- One of four landing legs of a 38 kg spraying drone.
- Leans 20 degrees from the vertical, outward at the foot.
- Datum: the leg's foot, which rests on the skid. A shoulder in the upper socket stops the leg 460 mm further up.
- Socket and skid clamp have 18 mm round bores, the tank bracket has one of 18.1 mm. Screws pinch all three shut on the leg.
- An M3 bolt crosses the socket 452 mm from the foot; a 4 mm pin crosses the tank bracket at 225 mm. Both lie parallel to the skid.
- The bracket ties the leg sideways. The skid is 85 mm further out than the bracket.
- Load: a 3.5 g landing puts 326 N upward on the foot.
- Wet grass, chemicals, stones.
- 12,000 a year.

Bending governs. If the skid slides freely on the ground, the moment in the bracket is at most 326 N x 85 mm = 28 N m. An 18 mm tube with a 1 mm wall has a section modulus of 215 mm3, so the stress is 129 MPa. 6061-T6 yields at about 240 MPa, which leaves room for a rough landing without a heavier wall.

Drawn tube commonly varies by up to about 0.1 mm to either side of its size, and the upper end of the socket's 18 mm bore is a closed ring, which a tube over size won't enter. So the tube is ordered at 17.8 to 18.0 mm, measured over the anodising, and the pinch screws take up the play. The only work is a square cut to 460 mm and two cross holes in a jig, 3.4 mm for the bolt and 4 mm for the pin.

Both holes run parallel to the skid. The leg bends outward, across that direction, so they sit on the neutral axis and take little from its strength where the moment is highest. Anodising protects the tube from wet grass and spray.

The part in FreeCAD (millimetres):

```python
"""Leg."""

import math
import FreeCAD as App
import Part
from FreeCAD import Vector

ARM_Z = 505
CLEARANCE = {2.2: 2.5, 2.9: 3.2, 3: 3.4, 4: 4.5, 5: 5.3}
LEG_SEAT = -33
LEG_D = 18
LEG_WALL = 1
LEG_LEAN = 20
FOAM_D = 42
SKID_Z = FOAM_D / 2
LEG_RUN = (ARM_Z + LEG_SEAT - SKID_Z) / math.cos(math.radians(LEG_LEAN))
LEG_LENGTH = 460
FOOT_BOLT = 19
BRACKET_PIN_Z = -14
BRACKET_PIN_D = 4
BRACKET_Z = 254

BRACKET_RUN = (BRACKET_Z - SKID_Z) / math.cos(math.radians(LEG_LEAN))
LEG_HOLES = [(CLEARANCE[3], LEG_RUN - FOOT_BOLT - LEG_D / 2), (BRACKET_PIN_D, BRACKET_RUN + BRACKET_PIN_Z - LEG_D / 2)]

leg = Part.makeCylinder(LEG_D / 2, LEG_LENGTH)
leg = leg.cut(Part.makeCylinder(LEG_D / 2 - LEG_WALL, LEG_LENGTH))
for d, z in LEG_HOLES:
    leg = leg.cut(Part.makeCylinder(d / 2, 2 * LEG_D, Vector(0, LEG_D, z), Vector(0, -1, 0)))

result = leg
Part.show(result)
```
